Wanted: the gripping surface of a prosthetic fingertip, 100 a year: two alike in each set, and each set is made to one wearer's size. The measures here are one wearer's.

It sits on the palm side of a rigid plastic tip. Measured from the tip's joint, x along the tip and z toward the nail, in mm, the seam passes through (13.4, 2), (21, 2.7), (27, 1) and (34.8, −2.2). Behind that it runs down to (10.8, −5). The tip is 13.6 wide at x = 14 and 11 wide at x = 27, and the pad should continue its skin.

The tip has an undercut groove along an arc through (15, 2.45), (20.5, 2.75) and (26.5, 1.15). It is 2.5 wide at the neck, opens to 4.2 between 1.15 and 1.7 deep, and ends 2.6 deep.

The pad presses on handles and cups with 10 N at (27, −3.8), wet or dry, and is washed daily. The workshop must be able to replace it without glue.

A grip that works wet and survives washing points to silicone, here at 70 Shore A, firm enough to hold a barb. Because only the two pads of a set are sure to be alike, a cut metal mould doesn't pay. A simple mould of two halves is printed for each set, and both pads are made in it.

The body fills the space between the seam and the tip's outline, so the skins run on without a step. Under the load it is nearly 5 mm thick, which lets it settle round an edge.

A rib follows the groove's arc. Its neck is 2.4 wide in the 2.5 groove. Its barb is 3.8 wide, so it must squeeze by 1.3 to pass the neck, and then opens in the 4.2 undercut. The rib is 2.4 high, short of the groove's 2.6, so the pad seats on its seam and not on the rib's end. Above the barb it narrows to 2.2 as a lead-in. A worn pad is pulled out and a new one pressed in by thumb.

The part in build123d (millimetres):

```python
"""Pad."""

import math
from functools import cache
from itertools import accumulate
from build123d import *

MOUTH, THROAT, THROAT_LAND = 2.4, 1.7, 0.3
DRILL_POINT = 118  # shoulder and mouth are the cones that the drills leave
EYE_LEAD_IN = 0.2
PIN_KINDS = {"Short pin": (3, 8.3), "Link pin": (3, 9.5), "Long pin": (3, 12), "Knuckle pin": (4, 11.8), "Thin pin": (2.5, 8.5)}  # diameter and length of the shank
PIN_A = (2.9, 8.6)  # base and bar
PIN_B = (0, 0)  # base and shell
PIN_C = (37.2, 2.4)  # shell and ring
PIN_D = (63.5, 1.8)  # shell and distal link
PIN_E = (71.6, -7.9)  # distal link and tip
PIN_F = (74.1, -13.5)  # tip and bar
PINS = {"A": (PIN_A, ("Short pin", 4.1), ("Thin pin", 4)), "B": (PIN_B, ("Knuckle pin", 5.7), ("Knuckle pin", 5.4)),
        "C": (PIN_C, ("Long pin", 6), ("Long pin", 6)), "D": (PIN_D, ("Link pin", 4.6), ("Short pin", 4.2)),
        "E": (PIN_E, ("Long pin", 6), ("Long pin", 6)), "F": (PIN_F, ("Link pin", 4.7), ("Thin pin", 4.2))}
HELD = {"Base": "AB", "Shell": "CD", "Fingertip": "EF"}  # the pins that each piece holds
RUNS = {"Shell": "B", "Bar": "AF", "Distal link": "DE", "Stump ring": "C"}  # and those that it turns on
FLAT_SLOPE = 18.4
TIP_DROOP = 28
CROWN = 9.25  # the back of the tip
TIP = [(-6.5, 8.7, -6.2, -1, 1.6, CROWN), (-5.4, 9, -8.4, -1.6, 1.6, CROWN), (-2.8, 9.1, -9.9, -2.3, 1.8, CROWN), (4.2, 8.4, -8.4, -1.3, 2.8, CROWN),
       (9, 7.6, -4.3, 0.6, 2.2, CROWN), (14, 6.8, -2.1, 1.8, 2, CROWN), (18.5, 6.2, -2.1, 2.2, 2, 9.2), (20.5, 5.9, -2.5, 2.1, 2, 8.3), (27, 5.5, -3.8, 0.7, 2, 5),
       (31, 4.9, -2.9, -0.3, 2, 2.7), (34, 3.3, -1.6, -0.6, 2, 0.9), (35.5, 1.2, -1.1, -0.6, 2, -0.1)]
TIP_FULLNESS = 1.7  # above the widest line
TIP_EDGE = 1.2
PAD_ROOT = [(10.8, -5), (13.4, 2)]
PAD_SEAM = [PAD_ROOT[1], (16, 2.7), (21, 2.7), (27, 1), (31, -0.3), (33.3, -1.1), (34.8, -2.2)]
CLIP_PATH = [(15, 2.45), (20.5, 2.75), (26.5, 1.15)]
CLIP = [(1.2, -0.6), (1.2, 1.1), (1.9, 1.2), (1.9, 1.6), (1.1, 2.4)]


def spot(point, size=1):
    return Pos(point[0] * size, 0, point[1] * size)


FRAMES = {"Base": (PIN_B, -FLAT_SLOPE), "Shell": (PIN_B, -FLAT_SLOPE), "Bar": (PIN_B, 0), "Stump ring": (PIN_C, 0),
          **{piece: (PIN_E, TIP_DROOP) for piece in ("Distal link", "Fingertip", "Pad")}}


def frame(piece, size):
    point, droop = FRAMES[piece]
    return spot(point, size) * Rot(0, droop, 0)


def pin_kind(letter, size):
    return PINS[letter][1 if size == 1 else 2][0]


def pin_seat(letter, size):
    """Where the pin's shoulder lies in its finger."""
    centre, large, little = PINS[letter]
    return spot(centre, size) * Pos(0, -(large if size == 1 else little)[1], 0)


def mirrored(side):
    """Half a section, and its other half across the first coordinate's zero."""
    return [*side, *[(-u, v) for u, v in side[::-1]]]


def oval_point(angle, half, high, fullness):
    c, s = (round(f(math.radians(angle)), 9) for f in (math.cos, math.sin))
    return half * math.copysign(abs(c) ** (2 / fullness), c), high * math.copysign(abs(s) ** (2 / fullness), s)


def even(rows, count):
    """Rows at even steps, on curves that pass through the given ones and never overshoot them."""
    steps = [math.dist(a[:3], b[:3]) for a, b in zip(rows, rows[1:])]
    rates = [[(v - u) / h for u, v in zip(a, b)] for a, b, h in zip(rows, rows[1:], steps)]
    slopes = [rates[0], *([2 * p * q / (p + q) if p * q > 0 else 0 for p, q in zip(a, b)] for a, b in zip(rates, rates[1:])), rates[-1]]
    starts = [0, *accumulate(steps)]
    for i in range(count):
        run = i * starts[-1] / (count - 1)
        k = max(j for j in range(len(steps)) if starts[j] <= run)
        t, h = (run - starts[k]) / steps[k], steps[k]
        yield [(1 + 2 * t) * (1 - t) ** 2 * a + t * (1 - t) ** 2 * h * p + t * t * (3 - 2 * t) * b + t * t * (t - 1) * h * q
               for a, b, p, q in zip(rows[k], rows[k + 1], slopes[k], slopes[k + 1])]


@cache
def tip_skin():
    """The skin of tip and pad."""
    with BuildPart() as part:
        for x, half, under, mid, below, crown in even(TIP, 30):
            points = [oval_point(angle, half, *((crown - mid, TIP_FULLNESS) if 0 < angle < 180 else (mid - under, below))) for angle in range(-90, 270, 18)]
            with BuildSketch(Plane.YZ.offset(x)):
                with BuildLine():
                    add(Edge.make_spline([(y, z + mid) for y, z in points], periodic=True, parameters=list(range(len(points) + 1))))
                make_face()
        loft()
        fillet(part.faces().sort_by(Axis.X)[0].edges(), TIP_EDGE)
    return part.part


def rod(diameter, start, end):
    """A round along y."""
    with BuildPart() as part:
        with Locations((0, (start + end) / 2, 0)):
            Cylinder(diameter / 2, end - start, rotation=(90, 0, 0))
    return part.part


def cone(large, small):
    """The depth of a drill's point between two diameters."""
    return (large - small) / 2 / math.tan(math.radians(DRILL_POINT / 2))


def mouth_depth(diameter):
    """From a pin's shoulder out to where the mouth has its full size."""
    return cone(diameter, THROAT) + THROAT_LAND + cone(MOUTH, THROAT)


def pin_hole(diameter):
    """Through both cheeks: bore, shoulder, throat and mouth."""
    throat = -cone(diameter, THROAT)
    with BuildPart() as part:
        with BuildSketch(Plane.XY):
            Polygon((0, 25), (0, -10), (MOUTH / 2, -10), (MOUTH / 2, -mouth_depth(diameter)), (THROAT / 2, throat - THROAT_LAND), (THROAT / 2, throat),
                    (diameter / 2, 0), (diameter / 2, 25), align=None)
        revolve(axis=Axis.Y)
    return part.part


def clip(section, run_out=0):
    """The pad's rib, or its socket."""
    with BuildPart() as part:
        with BuildLine(Plane.XZ):
            (start, a), middle, (end, b) = CLIP_PATH
            path = ThreePointArc((start - run_out, a), middle, (end + run_out, b))
        with BuildSketch(Plane(spot((start - run_out, a)).position, x_dir=(0, 1, 0), z_dir=path % 0)):
            Polygon(*mirrored(section), align=None)
        sweep()
    return part.part


def pad_room():
    with BuildPart() as part:
        with BuildSketch(Plane.XZ):
            with BuildLine():
                Spline(*PAD_SEAM)
                Polyline(PAD_SEAM[-1], (PAD_SEAM[-1][0], PAD_ROOT[0][1]), *PAD_ROOT)
            make_face()
        extrude(amount=12, both=True)
    return part.part


@cache
def pad_blank():
    with BuildPart() as part:
        add(tip_skin())
        add(pad_room(), mode=Mode.INTERSECT)
        add(clip(CLIP))
    return part.part


size = 1
piece = "Pad"
blank = pad_blank()
size = size
tilt = 0

with BuildPart() as part:
    add(blank, rotation=(0, tilt, 0))
    scale(by=size, about=(0, 0, 0))
    for letter in RUNS.get(piece, ""):
        bore = PIN_KINDS[pin_kind(letter, size)][0]
        with Locations(frame(piece, size).inverse() * pin_seat(letter, size)):
            add(rod(bore, -10, 25), mode=Mode.SUBTRACT)
        chamfer([edge for edge in part.edges(Select.LAST).filter_by(GeomType.CIRCLE) if math.isclose(edge.radius, bore / 2)], EYE_LEAD_IN)
    for letter in HELD.get(piece, ""):
        with Locations(frame(piece, size).inverse() * pin_seat(letter, size)):
            add(pin_hole(PIN_KINDS[pin_kind(letter, size)][0]), mode=Mode.SUBTRACT)

result = part.part
```
